- Swings one gripper finger when a nut moves along the hand. Two work side by side on each finger, outside a 12 mm thick post and jaw. 240 a year.
- Datum: the pivot, a 4 mm pin in the post, 23 mm from the hand's axis.
- Jaw: a 4 mm pin, 70 mm from the pivot. The crank swings from 13° inward to 60.5° outward of the hand's direction.
- Nut: moves 17 mm for the full swing, from 8 mm behind the pivot with the jaws shut. Its cross slot takes a 4 mm pin, 9 to 12 mm from the hand's axis.
- A parallel link, 10 mm wide, swings in the same plane. Its pivot lies 13 mm further out and 5.5 mm back.
- Grip: 200 N at each jaw, up to 61 mm beyond its pin.
- Rain and dust.

It is a small bell crank under steady bending, so it is milled from 7075-T6 plate, 4 mm thick, with three reamed holes that the pins press into.

The short arm is 14 mm long and set so that it stands square to the nut's travel near mid-swing. It then leans about 37° either way, and keeps at least 11 mm of lever at both ends.

At 200 N a finger sees up to 200 × 0.070 = 14 N m, or 7 N m for each crank. Across the pivot's hole, 10 mm wide, that gives 112 MPa. The jaw's leverage against the parallel link adds 200 × 61 / 11.2 / 2 / 24 = 23 MPa along the crank. Together that is about a quarter of the alloy's yield.

The width can't grow much. The parallel link comes within 11.2 mm, centre line to centre line, at full opening, so two 10 mm pieces pass with 1.2 mm between them. A 3 mm fillet eases the inner corner between the arms.

The part in FreeCAD (millimetres):

```python
"""Finger crank."""

import math
import FreeCAD as App
import Part
from FreeCAD import Vector

PIN_FIT = 0.02


def sin(degrees):
    return math.sin(math.radians(degrees))


def cos(degrees):
    return math.cos(math.radians(degrees))


def polar(radius, degrees, centre=Vector(0, 0, 0)):
    return centre + Vector(radius * cos(degrees), radius * sin(degrees), 0)


LINK_L = 70
LINK_T = 4
LINK_W = 10
CRANK_ARM = 14
FINGER_PIN = 4
FINGER_MEAN = 23
PIN_END_R = 4
FILLET_R = 3


def holes(shape, points, diameter):
    """Round holes through the plate."""
    pins = [Part.makeCylinder(diameter / 2, LINK_T + 2, p - Vector(0, 0, LINK_T / 2 + 1)) for p in points]
    return shape.cut(pins)


CRANK_PIN = polar(CRANK_ARM, 180 + FINGER_MEAN)  # the pin in the nut, while the link lies along y

# outward angles of the arm's two sides, which are tangent to the rounds at its ends
r = LINK_W / 2
spread = math.degrees(math.acos((r - PIN_END_R) / CRANK_ARM))
upper = 180 + FINGER_MEAN - spread
lower = 180 + FINGER_MEAN + spread

# the fillet between the link and the arm touches both of their sides
reach = r + FILLET_R
fillet_centre = Vector(-reach, reach * (1 + cos(upper)) / sin(upper), 0)
fillet_start = polar(FILLET_R, 0, fillet_centre)
fillet_mid = polar(FILLET_R, (upper - 180) / 2, fillet_centre)
fillet_end = polar(FILLET_R, upper - 180, fillet_centre)

link_end = Vector(0, LINK_L, 0)
pin_upper = polar(PIN_END_R, upper, CRANK_PIN)
pin_lower = polar(PIN_END_R, lower, CRANK_PIN)

outline = Part.Wire([
    Part.LineSegment(polar(r, 0), polar(r, 0, link_end)).toShape(),
    Part.Arc(polar(r, 0, link_end), polar(r, 90, link_end), polar(r, 180, link_end)).toShape(),
    Part.LineSegment(polar(r, 180, link_end), fillet_start).toShape(),
    Part.Arc(fillet_start, fillet_mid, fillet_end).toShape(),
    Part.LineSegment(fillet_end, pin_upper).toShape(),
    Part.Arc(pin_upper, polar(PIN_END_R, 180 + FINGER_MEAN, CRANK_PIN), pin_lower).toShape(),
    Part.LineSegment(pin_lower, polar(r, lower)).toShape(),
    Part.Arc(polar(r, lower), polar(r, (lower + 360) / 2), polar(r, 0)).toShape(),
])

crank = Part.Face(outline).extrude(Vector(0, 0, LINK_T))
crank.translate(Vector(0, 0, -LINK_T / 2))
crank = holes(crank, [Vector(0, 0, 0), link_end, CRANK_PIN], FINGER_PIN - PIN_FIT)

result = crank
Part.show(result)
```
